Under a drone's hub, this tray carries the battery on top and the cargo below. Datum: the tray's centre, with x across the craft.
- Supports: four flat pads, 30 mm wide in y, with M4 bolts at (±126, ±69) mm. Their flat tops run from x = 106 to 145 mm each side, and beyond that they rise.
- Battery: hard case, 156 mm in x, 236 mm in y, 116 mm high, 6 kg, with the lower edges at its two ends rounded by 6 mm. Above it, 17 mm is free. It is lifted in and out often, must not slide in y, and is held by two 25 mm straps round pack and tray.
- Cargo: 15 kg, hung beneath by 25 mm webbing; loads vary in shape, so offer several places to tie it.
- At full thrust the cargo pulls with 500 N and the battery presses with 200 N.
- Keep it light. 200 a year.

A flat floor with two upturned edges does the job, so the tray is 3 mm 5052-H32 sheet, laser-cut and bent. This alloy takes the 4 mm inside bend well.

The floor is 276 × 256 mm and stays on the pads' flat part. A lip 120 mm wide and 14 mm high stands at each end of the pack, 238 mm apart, which leaves 2 mm of play. Relief slots at the lips' ends keep the bends from tearing.

Four slots beside the pack take its straps. Twelve more lie in pairs at x = ±98 and ±116 mm, and a cargo strap goes up one and down the next, round a 12 mm bar. Hung from the middle pairs alone, 250 N bends each side strip with 8.6 N·m, and half of the battery's 200 N, spread along the pack, adds 0.5 N·m. The strip's net width of 64 mm, less the slots' rounded edges, gives about 97 MPa, half the yield.

All sixteen strap slots have a 1 mm radius on their edges, above and below, because square cut edges can chafe through loaded webbing and drop the cargo. A corner-rounding cutter runs round the slots on both faces while the sheet is still flat.

Three windows of 124 × 42 mm save weight. The pack still rests on 16 mm along each side and on the bars between them.

The model, in CadQuery:

```python
"""Tray."""

import math
import cadquery as cq

CLEAR = {3: 3.4, 4: 4.5, 5: 5.5}
SPACER_R = 168
SOCKET_BOLT_Y = 15
LEG_Y = SPACER_R / 2 - SOCKET_BOLT_Y
TRAY_W, TRAY_L, TRAY_T, TRAY_R, TRAY_BOLT_X = 276, 256, 3, 14, 126
BATTERY_W = 156
BATTERY_L = 236
BATTERY_PLAY = 2
LIP_W, LIP_H, BEND_R, RELIEF_W = 120, 14, 4, 4  # the pack drops in between two lips
WINDOW_L, WINDOW_W, WINDOW_PITCH = 124, 42, 72
STRAP_Y = 36
STRAP_T = 1.5
SLOT_W = 6
SLOT_L = 32
SLOT_EDGE_R = 1  # square edges would chafe the webbing
CARGO_SLOT_XS, CARGO_SLOT_Y = (98, 116), 104  # in pairs beside the pack: a cargo strap goes up one slot and down the next
BEND_Y = (BATTERY_L + BATTERY_PLAY) / 2 - BEND_R
SIDES = (1, -1)


def corners(x, y):
    return [(sx * x, sy * y) for sx in SIDES for sy in SIDES]


TRAY_BOLTS = corners(TRAY_BOLT_X, LEG_Y)
STRAP_SLOTS = corners((BATTERY_W + STRAP_T) / 2, STRAP_Y) + [
    (s * x, y) for s in SIDES for x in CARGO_SLOT_XS for y in (-CARGO_SLOT_Y, 0, CARGO_SLOT_Y)
]

windows = (
    cq.Workplane("XY")
    .rarray(1, WINDOW_PITCH, 1, 3)
    .rect(WINDOW_L, WINDOW_W)
    .extrude(TRAY_T)
    .edges("|Z")
    .fillet(TRAY_R)
)

tray = (
    cq.Workplane("XY")
    .box(TRAY_W, TRAY_L, TRAY_T, centered=(True, True, False))
    .edges("|Z")
    .fillet(TRAY_R)
    .pushPoints([(0, s * (BEND_Y + TRAY_L / 2)) for s in SIDES])
    .rect(LIP_W + RELIEF_W, TRAY_L)
    .cutBlind(TRAY_T)
    .pushPoints(corners((LIP_W + RELIEF_W) / 2, BEND_Y + SLOT_L / 2 - RELIEF_W))
    .slot2D(SLOT_L, RELIEF_W, 90)
    .cutBlind(TRAY_T)
    .cut(windows)
    .pushPoints(STRAP_SLOTS)
    .slot2D(SLOT_L, SLOT_W, 90)
    .cutBlind(TRAY_T)
    .pushPoints(TRAY_BOLTS)
    .circle(CLEAR[4] / 2)
    .cutBlind(TRAY_T)
)

slot_rims = [w for f in tray.faces("|Z").vals() for w in f.innerWires() if SLOT_L < w.Length() < WINDOW_L]  # longer than a bolt hole's rim, shorter than a window's
tray = tray.newObject([e for w in slot_rims for e in w.Edges()]).fillet(SLOT_EDGE_R)

bend_z = TRAY_T + BEND_R
outer_r = BEND_R + TRAY_T
c45 = math.cos(math.radians(45))
lip = (
    cq.Workplane("YZ")
    .moveTo(BEND_Y, 0)
    .threePointArc((BEND_Y + outer_r * c45, bend_z - outer_r * c45), (BEND_Y + outer_r, bend_z))
    .lineTo(BEND_Y + outer_r, TRAY_T + LIP_H)
    .lineTo(BEND_Y + BEND_R, TRAY_T + LIP_H)
    .lineTo(BEND_Y + BEND_R, bend_z)
    .threePointArc((BEND_Y + BEND_R * c45, bend_z - BEND_R * c45), (BEND_Y, TRAY_T))
    .close()
    .extrude(LIP_W / 2, both=True)
)

result = tray.union(lip).union(lip.mirror("XZ"))
```
